Position lamps sit in the arm tips of our drone, and each needs a clear cover. People on the pad must see the light from the side as well as from straight ahead.

The cup it closes is 45 mm outside. Datum is the ledge inside the cup: above it the seat is 37.1 mm in diameter and 4 mm deep up to the rim, with a 0.5 mm chamfer at its mouth, and the opening in the ledge is 33.1 mm. Three LEDs, 2 W together, end 4 mm below the ledge, within 23 mm of diameter.

Arm tips get knocked when the aircraft is folded and loaded. Expect rain, sun and dust. Nothing limits its height above the rim. We use 240 a year.

Knocks decide the material. Acrylic is clearer and ages better in the sun, but it cracks, so I take polycarbonate. In time it will yellow, and the cover is then replaced. At 240 a year a mould isn't worth making: it is turned from clear rod and polished.

The foot is a disc of 37 mm, 4 mm thick. It fills the seat with 0.05 mm all round for adhesive and ends flush with the rim, so there is no step to catch. The chamfer at the seat's mouth leaves a groove 0.5 mm deep round it, which is filled with adhesive so that it holds no water. A 0.5 mm chamfer below keeps it off the seat's corner.

A flat cover would hide the light from the side behind the rim. I add a dome of 30 mm diameter that stands 8 mm above it, with a radius of 18 mm. A solid dome, clear all over, would still miss the need: light that enters a flat underside runs within 39° of the axis in polycarbonate, and none of it leaves the dome directly at 90°, so from the side the LEDs would stay dark. The underside therefore has a blind hole of 20 mm, 6 mm deep, with a matt wall and a 1 mm radius in its corner. The wall reaches 2 mm above the rim, catches the light of the LEDs and scatters it sideways through the clear dome. It stays dry there; a matt finish on the outside would lose most of its effect under a film of rain. The end of the hole is polished for the view from straight ahead. At its thinnest, between the hole's corner and the dome, the cover still has 2.8 mm to take a knock. The flat ring round the dome, 3.5 mm wide, is where it is pressed down while the adhesive sets.

The part in FreeCAD (millimetres):

```python
"""Lamp lens."""

import math

import FreeCAD as App
import Part
from FreeCAD import Vector

LEAD_IN = 0.5
LENS_D = 37
LENS_DOME_D = 30
LENS_SEAT = 4
LENS_RISE = 8
HOLE_D = 20  # blind hole in the underside: its matt wall scatters the light sideways, and its end is polished
HOLE_DEPTH = 6
HOLE_R = 1
LENS_R = ((LENS_DOME_D / 2) ** 2 + LENS_RISE ** 2) / (2 * LENS_RISE)


def make_lamp_lens():
    hole_end = Part.makePolygon([
        Vector(0, 0, LENS_SEAT + LENS_RISE),
        Vector(0, 0, HOLE_DEPTH),
        Vector(HOLE_D / 2 - HOLE_R, 0, HOLE_DEPTH),
    ])
    a = math.radians(45)
    hole_round = Part.Arc(
        Vector(HOLE_D / 2 - HOLE_R, 0, HOLE_DEPTH),
        Vector(HOLE_D / 2 - HOLE_R + HOLE_R * math.cos(a), 0, HOLE_DEPTH - HOLE_R + HOLE_R * math.sin(a)),
        Vector(HOLE_D / 2, 0, HOLE_DEPTH - HOLE_R),
    ).toShape()
    rim = Part.makePolygon([
        Vector(HOLE_D / 2, 0, HOLE_DEPTH - HOLE_R),
        Vector(HOLE_D / 2, 0, 0),
        Vector(LENS_D / 2 - LEAD_IN, 0, 0),
        Vector(LENS_D / 2, 0, LEAD_IN),
        Vector(LENS_D / 2, 0, LENS_SEAT),
        Vector(LENS_DOME_D / 2, 0, LENS_SEAT),
    ])
    a = math.asin(LENS_DOME_D / 2 / LENS_R) / 2
    dome = Part.Arc(
        Vector(LENS_DOME_D / 2, 0, LENS_SEAT),
        Vector(LENS_R * math.sin(a), 0, LENS_SEAT + LENS_RISE - LENS_R + LENS_R * math.cos(a)),
        Vector(0, 0, LENS_SEAT + LENS_RISE),
    ).toShape()
    profile = Part.Face(Part.Wire(hole_end.Edges + [hole_round] + rim.Edges + [dome]))
    return profile.revolve(Vector(0, 0, 0), Vector(0, 0, 1), 360)


result = make_lamp_lens()
Part.show(result)
```
